Carries two folding blades on a drone motor that turns anticlockwise seen from above, at up to 12,400 rpm.

- Datum: the spindle's shoulder; z up. The spindle is 5 mm across with flats 4.2 mm apart, 3.4 mm high, with an M2 thread in its end.
- The clockwise motors have 5.6 mm spindles with flats 3.6 mm apart. This hub must not go on them.
- Blade roots: 2 mm thick, rounded at 3.6 mm about the pivot, mid-plane at z 3.7. Pivots at x ±11. Each blade swings 94° both ways.
- Pivot pins: 3.4 × 0.55 mm head, 2 mm shoulder, then a 1.4 mm stem riveted underneath.
- M2 screw head: 4 × 1.6 mm.
- A soft cap covers the top. Its two 1.72 mm stems at x ±5 catch under a 5 mm thickness.
- Loads: 150 N outward pull per blade, 8 N lift, 0.13 N·m.
- 6,000 a year.

The pull of the blades rules: 150 N each, against only 8 N of lift. Glass-filled nylon, PA6-GF30, is strong and light enough and moulds in one piece, with side cores for the two blade slots.

The body is a 30 × 7.6 mm bar, 5 mm thick. Each end is a fork with 1.4 mm cheeks. A cheek takes 75 N. The upper one has 0.8 mm left under the sunk pin head, so the 2 mm pin presses on it with 47 MPa. The slots are open at end and sides so the blades can swing, and they widen outward by 0.6° to release the cores. The upper holes are 2.05 mm for the pin's shoulder and the lower ones 1.45 mm for its stem. The rivet therefore clamps only the lower cheek and leaves the blade free.

The socket is 5.1 mm with flats 4.3 mm apart, too small for a 5.6 mm spindle. It bottoms on the spindle's end, with 1.1 mm of nylon under the screw head. Two 1.8 mm holes take the cap.

The model, in build123d:

```python
"""Propeller hub CCW. The origin lies on the motor's axis, 23.4 mm below the spindle's shoulder; z is up."""

import math
from build123d import *

SEAM_GAP = 0.15
DRAFT = 1.0
SPINDLE_Z = (23.4, 26.8)
SPINDLE_CCW = (5, 4.2)
HUB_L, HUB_W, HUB_PLATE, HUB_GAP, BLADE_Z, PIVOT = 30, 7.6, 1.4, 2.2, 27.1, 11
BLADE_PIN = 2
BLADE_EYE = 7.2
BLADE_PIN_STEM = 1.4  # the pin steps down to this on the hub's lower cheek
HUB_TOP = BLADE_Z + HUB_GAP / 2 + HUB_PLATE
HUB_PEG, HUB_PEG_HOLE = 5, 1.8
SUB, UP, DOWN = Mode.SUBTRACT, (0, 0, 1), (0, 0, -1)


def tan(degrees):
    return math.tan(math.radians(degrees))


def twin(shape):
    return [shape, shape.mirror(Plane.YZ)]


def peg(at, way, d, length, draft=0):
    """A round boss or hole, d across at its start and narrower by its draft further on."""
    plane = Plane(at, z_dir=way)
    return Solid.make_cone(d / 2, d / 2 - length * tan(draft), length, plane) if draft else Solid.make_cylinder(d / 2, length, plane)


def pad(plane, w, h, r, length, draft=0):
    """A rounded rectangle that rises from the plane with draft; a negative length sinks it."""
    wires = []
    for z in (0, length):
        less = abs(z) * tan(draft)
        wire = Wire.make_rect(w - 2 * less, h - 2 * less)
        wires.append(plane.offset(z).location * (wire.fillet_2d(max(r - less, 0.1), wire.vertices()) if r else wire))
    return Solid.make_loft(wires, True) if draft else Solid.extrude(Face(wires[0]), plane.z_dir * length)


def facing(x, y, z, way):
    """A plane whose normal is way (along x or y) and whose own y is up."""
    return Plane((x, y, z), x_dir=Vector(UP).cross(Vector(way)), z_dir=way)


def blade_slot():
    return pad(facing(PIVOT - BLADE_EYE / 2 - 0.55, 0, BLADE_Z, (1, 0, 0)), HUB_W + 3, HUB_GAP - 0.1, 0, HUB_L, -0.6)


HUB_BOTTOM = BLADE_Z - HUB_GAP / 2 - HUB_PLATE
spindle = SPINDLE_CCW

with BuildPart() as hub:
    with BuildSketch(Plane.XY.offset(BLADE_Z)):
        SlotOverall(HUB_L, HUB_W)
    extrude(amount=HUB_TOP - BLADE_Z, both=True, taper=DRAFT)
    add(peg((0, 0, HUB_BOTTOM), DOWN, HUB_W - 0.2, HUB_BOTTOM - SPINDLE_Z[0] - SEAM_GAP, 3))
    add(twin(blade_slot()), mode=SUB)
    # the socket bottoms on the spindle and takes its flats; seats for screw, pins and cap
    with BuildSketch(Plane.XY.offset(SPINDLE_Z[0])):
        Circle(spindle[0] / 2 + 0.05)
        Rectangle(HUB_W, spindle[1] + 0.1, mode=Mode.INTERSECT)
    extrude(amount=SPINDLE_Z[1] - SPINDLE_Z[0], mode=SUB)
    with Locations((0, 0, HUB_TOP)):
        CounterBoreHole(1.1, 2.2, 1.7)
    with Locations((PIVOT, 0, HUB_TOP), (-PIVOT, 0, HUB_TOP)):
        CounterBoreHole(BLADE_PIN / 2 + 0.025, 1.8, 0.6, HUB_TOP - BLADE_Z)
        Hole(BLADE_PIN_STEM / 2 + 0.025)
    with Locations((HUB_PEG, 0, HUB_TOP), (-HUB_PEG, 0, HUB_TOP)):
        Hole(HUB_PEG_HOLE / 2)

result = hub.part
```
